We need the belly skin of a round rescue drone, 50 a year. Datum: craft axis, floor z = 0; t is the offset anticlockwise.

- Flat underside at z = 29. The duct's foot sits inside, radius 157.3 to 161.
- The rim rubber takes the edge at radius 248, z = 44.5.
- M3 screws: twelve pillars at radius 217 from +x, each with a 3.2 mm peg at t = -7; legs 164 out on the diagonals, t = ±17.
- Battery bays 187 out on ±x: openings 46.6 wide, y = -52.5 to 53.8; hatch screw at y = 60.5, tongue 16 wide to y = -59.
- Lenses of 14, 12 and 8 mm look down 187 out on -y, t = -21, 5, 26.
- A stop plug 21 mm wide hangs through on +y, t = 27, 191 to 236 out.
- Boards 194 out at 225° and 315° need air.
- Bonded trays have 3.2 mm pegs, placed by their drawings.

A hard landing puts 90 N on each of the four feet. The craft weighs 1.9 kg and each pack 285 g, so each bay takes 4 x 90 x 0.285 / 1.9 = 54 N from its pack.

The skin is a ring 496 mm across with many openings, and only 50 are needed a year. Vacuum forming makes it in one piece over a cheap tool, and a router then cuts every hole.

I start from 1.2 mm ABS sheet, which leaves about 1.1 mm after forming. The belly stays flat out to a knee near radius 227, so duct, trays and legs all seat on one plane. A 20 mm radius at the knee lets the sheet draw without a sharp, thin corner. From there it rises at 36 degrees to the rim.

Screws and pegs share one hole size, 3.4 mm, which clears both an M3 and a 3.2 mm peg. The battery openings have 2.2 mm corners and a notch at one end for the hatch's tongue. The lens ports are 4 mm wider than their lenses. Three slots of 11 x 5 mm under each of the two boards let air in.

The part in CadQuery (millimetres):

```python
"""Lower shell."""

import math

import cadquery as cq

SHELL_R = 248
BUMPER_Z = (44, 54)
LOWER_T = 1.1
BELLY_Z, BELLY_R, KNEE_R, KNEE_FILLET, CHINE = 29, 157.3, 227, 20, (260, 53.4)
PILLAR_R = 217
PILLARS = 12
PILLAR_PEG = (0, -7)
CLEAR_M3 = 3.4
LEGS = (45, 135, 225, 315)
LEG_SCREWS = [(164, -17), (164, 17)]
POWER_BAY, CAMERA_BAY, FLIGHT_BAY, RADIO_BAY = 90, 270, 225, 315
PACK_L = 76
PACK_PLAY = 1
PACK_X = 187
PACK_Y = -14
BAY_W = 46.6
BAY_X, BAY_Y = (-BAY_W / 2, BAY_W / 2), (PACK_Y - (PACK_L + PACK_PLAY) / 2, 53.8)
BAY_PEGS = [(-16, -57.5), (16, -57.5), (-16, 60), (16, 60)]
HATCH_SCREW_Y = 60.5
TONGUE = (16, 3, 1.5)
TONGUE_Y = -59.5
PLUG = (21, 12)
POWER_X = 187
POWER_PEGS = [(-16.5, -30), (-16.5, 30), (0, -45), (0, 45)]
ARMING_PINS = (9, 27)
ARMING_SLOT_X = (191, 236)
STACK_X = 194
STACK_PEGS = [(0, -40), (0, 40)]
CAMERA_X = 187
CAMERA_PEGS = [(0, -38), (0, 38)]
CAMERAS = [(-21, 19, 14), (5, 21, 12)]  # 4K and thermal: y, width of the body, lens
RANGER_Y = 26
RANGER_D = 8
CUT_TOP = BUMPER_Z[0]


def span(plane, xs, ys, radius):
    """A cutter with rounded corners between two pairs of limits, on the plane."""
    return (
        plane.center(sum(xs) / 2, sum(ys) / 2)
        .rect(abs(xs[1] - xs[0]), abs(ys[1] - ys[0]))
        .extrude(CUT_TOP)
        .edges("|Z")
        .fillet(radius)
    )


def both(half):
    return -half, half


def bay(angle):
    """The ground plane, with x along the middle of the bay at that angle."""
    return cq.Workplane("XY").transformed(rotate=(0, 0, angle))


def shifted(x, points):
    return [(x + px, py) for px, py in points]


def turned(angles, points):
    """Each of the points, at each of the angles about the centre line."""
    return [
        (
            x * math.cos(math.radians(a)) - y * math.sin(math.radians(a)),
            x * math.sin(math.radians(a)) + y * math.cos(math.radians(a)),
        )
        for a in angles
        for x, y in points
    ]


def belly_holes():
    """For the screws of pillars, legs and hatches, and for the pegs of all that is bonded."""
    return [
        *turned(range(0, 360, 360 // PILLARS), shifted(PILLAR_R, [(0, 0), PILLAR_PEG])),
        *turned(LEGS, LEG_SCREWS),
        *[p for x in (PACK_X, -PACK_X) for p in shifted(x, [(0, HATCH_SCREW_Y), *BAY_PEGS])],
        *turned((FLIGHT_BAY, RADIO_BAY), shifted(STACK_X, STACK_PEGS)),
        *turned([POWER_BAY], shifted(POWER_X, POWER_PEGS)),
        *turned([CAMERA_BAY], shifted(CAMERA_X, CAMERA_PEGS)),
    ]


# Half section: flat belly, rounded knee, slope towards the chine
SLOPE = math.atan2(CHINE[1] - BELLY_Z, CHINE[0] - KNEE_R)
KNEE_X = KNEE_R - KNEE_FILLET * math.tan(SLOPE / 2)


def knee(radius, angle):
    """A point on the bend of the knee, at that angle from its lowest point."""
    return KNEE_X + radius * math.sin(angle), BELLY_Z + KNEE_FILLET - radius * math.cos(angle)


rim_z = BELLY_Z + (SHELL_R - KNEE_R) * math.tan(SLOPE)
inner_r = KNEE_FILLET - LOWER_T
shell = (
    cq.Workplane("XZ")
    .moveTo(BELLY_R, BELLY_Z)
    .lineTo(*knee(KNEE_FILLET, 0))
    .threePointArc(knee(KNEE_FILLET, SLOPE / 2), knee(KNEE_FILLET, SLOPE))
    .lineTo(SHELL_R, rim_z)
    .lineTo(SHELL_R, rim_z + LOWER_T / math.cos(SLOPE))
    .lineTo(*knee(inner_r, SLOPE))
    .threePointArc(knee(inner_r, SLOPE / 2), knee(inner_r, 0))
    .lineTo(BELLY_R, BELLY_Z + LOWER_T)
    .close()
    .revolve(360, (0, 0, 0), (0, 1, 0))
)

# The routed openings of the belly
for x in (PACK_X, -PACK_X):
    pack = cq.Workplane("XY", origin=(x, 0, 0))
    opening = span(pack, BAY_X, BAY_Y, 2.2)
    tongue = span(pack, both(TONGUE[0] / 2 + 2), (TONGUE_Y, 0), 2.2)
    shell = shell.cut(opening.union(tongue))

arming_y = (ARMING_PINS[1] - PLUG[0] / 2 - 1, ARMING_PINS[1] + PLUG[0] / 2 + 1)
shell = shell.cut(span(bay(POWER_BAY), ARMING_SLOT_X, arming_y, 2.5))

for y, lens in [(y, lens) for y, _, lens in CAMERAS] + [(RANGER_Y, RANGER_D)]:
    shell = shell.cut(bay(CAMERA_BAY).center(CAMERA_X, y).circle(lens / 2 + 2).extrude(CUT_TOP))

for a in (FLIGHT_BAY, RADIO_BAY):
    # air for the barometer and the video transmitter
    vents = bay(a).pushPoints([(STACK_X + 4, y) for y in (-8, 0, 8)]).slot2D(11, 5).extrude(CUT_TOP)
    shell = shell.cut(vents)

shell = shell.cut(cq.Workplane("XY").pushPoints(belly_holes()).circle(CLEAR_M3 / 2).extrude(CUT_TOP))

result = shell
```
